The head of a toy dinosaur turns on this part, which also carries the jaw's hinge.

Datum: the turning axis at the collar's foot; y up the axis, x to the rear.
- Body bearings: a 14.1 mm hole in a plate from y = −2.5 to −0.4, which also holds the head up and down, and a 16.3 mm hole at −17.5.
- Driving gear: y = −25 to −20.5, bore 16 mm with flats 14 mm apart.
- Collar: turns with the head, y = 8 to 17.5, bore 16.2 mm, keyway 4.6 mm wide to the rear.
- Jaw pin: 3 mm steel, crosswise at (13.1, 27.4), held still. The jaw's arms leave 22 mm between them.
- Round that pin: on the left a closing spring, 7.2 mm inside; on the right a lever's 6.2 mm sleeve.
- Head: a 5 mm boss crosses at (25.2, 34.6).
- Stops in the body end the turn at 28 degrees.
- Ten leads up to 1 mm thick pass through.
- Load: 30 N on the head, up to 133 mm from the upper bearing.
- 100,000 a year.

Turning in plastic bearings without lubrication problems, and gripping a steel pin, both suit acetal. One injection moulding replaces a tube, a bracket and a hinge block.

The body is a 16 mm tube, 65 mm long. Its bore widens from 10 to 11.2 mm, so a slide can draw it, and takes all ten leads. A 13.8 mm groove runs in the upper plate and holds the head in height. There the tube is bent most: 30 N × 133 mm / 173 mm³ = 23 MPa, against a yield near 65 MPa.

A fin 4.4 mm thick rises behind the tube. Its foot is the collar's key, and it carries the jaw pin and the eye for the head's boss. The pin is tight over 5.8 mm in a 2.92 mm hole. A 6.2 mm hub guides the closing spring, and an 8.4 mm shoulder keeps it in place. A socket on the right takes the lever's sleeve.

Below the groove, a lug with bevelled sides lies flat on the stops.

CAD program (CadQuery, mm):

```python
"""Neck post. A tube for the head's wires, with a fin that carries the hinge pin and one boss of the head."""

from math import copysign, radians, tan
import cadquery as cq

DRAFT = 0.6  # ribs, bosses and bores
NECK_LEAN = 17
NECK = cq.Location((6.5, 145, 0), (0, 0, 1), NECK_LEAN)  # y along the neck, from the foot of the collar
HINGE = (11, 175)
HINGE_ARM_Y = 12.3
HINGE_ARM_THICK = 2.6
BIG_BOSS = 5
PRESS = 0.08
RUN = 0.1
LEVER_SOCKET = -1.4
NECK_GEAR_Y = -25
NECK_GEAR_WIDTH = 4.5
NECK_R, NECK_TOP, NECK_GROOVE_R, NECK_FLAT, NECK_KEY, NECK_STOP = 8, 40, 6.9, 7, (15, 2.2), 28
NECK_LUG_TIP = 2.6  # bevelled, so that it lies flat on its stops
HINGE_D = 3
HINGE_HUB = 6.2
HINGE_TIGHT, RETURN_SEAT = 4.4, (8.4, 3.4)  # z to which the neck post grips the pin; diameter and z of the shoulder that keeps the return spring on its hook
NECK_EYE, NECK_EYE_HALF = (20.5, 185.5), 6


def spot(frame, x=0, y=0, z=0):
    """Where a point of that frame lies."""
    return cq.Vector(*(frame * cq.Location((x, y, z))).toTuple()[0])


def cone(x, y, d, z0, z1, draft=DRAFT):
    """Round, d across at z0, and wider toward z1 by the draft (narrower if that is negative)."""
    height = abs(z1 - z0)
    far = d / 2 + height * tan(radians(draft))
    base, way = cq.Vector(x, y, z0), cq.Vector(0, 0, copysign(1, z1 - z0))
    return cq.Solid.makeCone(d / 2, far, height, base, way) if draft else cq.Solid.makeCylinder(d / 2, height, base, way)


def neck_bore():
    length = NECK_TOP - NECK_GEAR_Y
    return cq.Solid.makeCone(5, 5 + length * tan(radians(0.55)), length, cq.Vector(0, NECK_GEAR_Y, 0), cq.Vector(0, 1, 0))


hinge, eye = (spot(NECK.inverse, *p) for p in (HINGE, NECK_EYE))
foot, seat = NECK_GEAR_Y, NECK_GEAR_Y + NECK_GEAR_WIDTH
hub = HINGE_ARM_Y - HINGE_ARM_THICK / 2 - 0.2
reach, half = NECK_KEY
tube = (
    cq.Workplane("XY")
    .polyline([(0, foot), (NECK_R - 0.3, foot), (NECK_R, foot + 0.6), (NECK_R, -2.95), (NECK_GROOVE_R, -2.75), (NECK_GROOVE_R, -0.25), (NECK_R, -0.05), (NECK_R, NECK_TOP), (0, NECK_TOP)])
    .close()
    .revolve(360, (0, 0, 0), (0, 1, 0))
)
# flats for the neck gear
flats = (
    cq.Workplane("XZ", origin=(0, seat, 0))
    .pushPoints([(0, NECK_FLAT + 1.5), (0, -NECK_FLAT - 1.5)])
    .rect(18, 3)
    .extrude(NECK_GEAR_WIDTH + 1)
)
# the fin; its foot is the key of the collar
fin = (
    cq.Workplane("XY")
    .polyline([(7, 13), (reach, 13), (reach, 19), (hinge.x + 4, hinge.y - 2), (eye.x, eye.y - 3), (eye.x, eye.y + 3), (7, NECK_TOP - 1)])
    .close()
    .extrude(half, both=True)
)
lug = [(7, half), (reach - NECK_LUG_TIP, half), (reach, half - NECK_LUG_TIP * tan(radians(NECK_STOP)))]
stop = (  # it meets the stops
    cq.Workplane("XZ", origin=(0, -6, 0))
    .polyline([*lug, *[(x, -z) for x, z in lug[::-1]]])
    .close()
    .extrude(9)
)

post = tube.cut(flats).union(fin).union(stop)
for way in (1, -1):
    post = post.union(cone(eye.x, eye.y, BIG_BOSS + 2.5, way * NECK_EYE_HALF, 0))
for way in (1, -1):
    post = post.cut(cone(eye.x, eye.y, BIG_BOSS + 0.25, 0, way * NECK_EYE_HALF))
post = (
    post
    # on the left, for the return spring
    .union(cone(hinge.x, hinge.y, HINGE_HUB, hub, 0))
    .union(cone(hinge.x, hinge.y, *RETURN_SEAT, 0))
    .cut(cone(hinge.x, hinge.y, HINGE_HUB + 0.4, LEVER_SOCKET, -half))
    .cut(cone(hinge.x, hinge.y, HINGE_D - PRESS, LEVER_SOCKET, HINGE_TIGHT, 0))
    .cut(cone(hinge.x, hinge.y, HINGE_D + RUN, HINGE_TIGHT, hub))
    .cut(cone(hinge.x, hinge.y, HINGE_D + 0.2, hub - 0.3, hub, 45))
    .cut(neck_bore())
)

result = post
```
